In a robot vacuum's nose, a small part must push the right end of the bumper outward and report when it is pressed in. It turns on a fixed upright acetal sleeve, 6 mm across with 2.4 mm of height under its flange. From that axis and the part's underside, with the robot driving toward -y, the bumper's inner wall is met at about (-43, -5) and moves 4 mm toward +y; at assembly the bumper is lowered over the part from above. Until then the spring holds the arm against a fixed post, whose face stands at y -5.7 near x -22; the tip is then about 0.5 mm further out. A coil spring of 4 mm inner diameter lies along x at y 13, z 1, and pushes toward -x with 3.5 N. An infrared light gate hangs above: its beam crosses at (-1, 23.5), in a slot that runs along x, is 5 mm wide in y, open below from z 16.5 and closed at z 24. The beam must be dark at rest and free once the bumper is pressed. 100,000 a year, in a dusty space, without grease.

Spring and light gate lie behind the pivot and the bumper's wall to one side of it, so the part is an angled lever. The spring's 3.5 N at 13 mm becomes 3.5 x 13/42 = 1.1 N at the bumper.

Acetal slides dry along the bumper. On the sleeve, which is acetal too, it wears faster than on most other plastics, but under some 3 N and with some 6 degrees of turn a knock the wear stays small. It must be black with carbon black, because white acetal lets infrared through, as do many black dyes, and the gate would never go dark. One injection moulding makes it, 2 mm thick, with a 6.2 mm bore and 0.4 mm of end play under the flange.

The arm ends in a 3 mm radius, which slides along the wall as the lever turns. A rib 3 mm high stiffens it, and a 0.8 mm bevel on its upper edge leads the bumper down over it. A tongue 3 mm wide on the tail holds the spring.

The flag rises to z 22.3, nearly 6 mm into the gate. Its outer edge stands about 1 mm past the beam, so the gate opens after some 2 mm of bumper travel, half the stroke.

CAD program (CadQuery, mm):

```python
"""Right lever."""

import math
import cadquery as cq


def cos(degrees):
    return math.cos(math.radians(degrees))


def sin(degrees):
    return math.sin(math.radians(degrees))


def tan(degrees):
    return math.tan(math.radians(degrees))


WALL, RIB, DRAFT, LEAD = 2, 1.4, 0.6, 0.3
BODY_R = 160
BEVEL_Z = 77.7
LEAN = 1.5
BUMPER_WALL = 2.8
SLEEVE_D = 6
LEVER_X, LEVER_Y, LEVER_Z, LEVER_TIP_X, LEVER_TIP_R = 30, -135, 30.2, 72, 3
LEVER_SPRING_Y = -122
LEVER_TAIL_W = 5
FLAG_Y = -111.5
LEVER_BEVEL = 0.8
BOARD_Z = 57.5
HUB_R = 5


def wall_r(z):
    return BODY_R + (BEVEL_Z - z) * tan(LEAN)


def on_circle(centre, r, angle):
    """The point of a circle at an angle."""
    return centre[0] + r * cos(angle), centre[1] + r * sin(angle)


LEVER_TIP_Y = -math.sqrt((wall_r(LEVER_Z + WALL - LEVER_BEVEL) - BUMPER_WALL - LEVER_TIP_R) ** 2 - LEVER_TIP_X**2)

hub, tip = (0, 0), (LEVER_X - LEVER_TIP_X, LEVER_TIP_Y - LEVER_Y)
tail = FLAG_Y - LEVER_Y
heading = math.degrees(math.atan2(tip[1], tip[0]))
spread = math.degrees(math.acos((HUB_R - LEVER_TIP_R) / math.hypot(*tip)))

arm = (
    cq.Workplane("XY")
    .moveTo(*on_circle(hub, HUB_R, heading + spread))
    .threePointArc(on_circle(hub, HUB_R, heading + 180), on_circle(hub, HUB_R, heading - spread))
    .lineTo(*on_circle(tip, LEVER_TIP_R, heading - spread))
    .threePointArc(on_circle(tip, LEVER_TIP_R, heading), on_circle(tip, LEVER_TIP_R, heading + spread))
    .close()
    .extrude(WALL)
    .faces(">Z")
    .edges()
    .chamfer(LEVER_BEVEL)  # the bumper comes down over it
)

tail_bar = cq.Workplane("XY").box(LEVER_TAIL_W, tail + 2, WALL, centered=(True, False, False))

# tongue in the spring
tongue = (
    cq.Workplane("XY", origin=(4, LEVER_SPRING_Y - LEVER_Y, 0))
    .box(6, 3, WALL, centered=(True, True, False))
    .edges("|Z")
    .fillet(1)
)

rib_start, rib_end = 7, LEVER_TIP_X - LEVER_X
rib = (
    cq.Workplane("XY", origin=((rib_start + rib_end) / 2, 0, WALL))
    .rect(rib_end - rib_start, RIB)
    .extrude(5 - WALL, taper=DRAFT)
    .rotate((0, 0, 0), (0, 0, 1), heading)
)

# flag for the light gate
flag = (
    cq.Workplane("XY", origin=(0, tail, WALL))
    .rect(4.4, 1.8)
    .extrude(BOARD_Z - 5 - LEVER_Z - WALL, taper=DRAFT)
)

bore_d = SLEEVE_D + 0.2
result = (
    arm.union(tail_bar)
    .union(tongue)
    .union(rib)
    .union(flag)
    .copyWorkplane(cq.Workplane("XY", origin=(0, 0, WALL)))
    .cskHole(bore_d, bore_d + 2 * LEAD, 90)
)
```
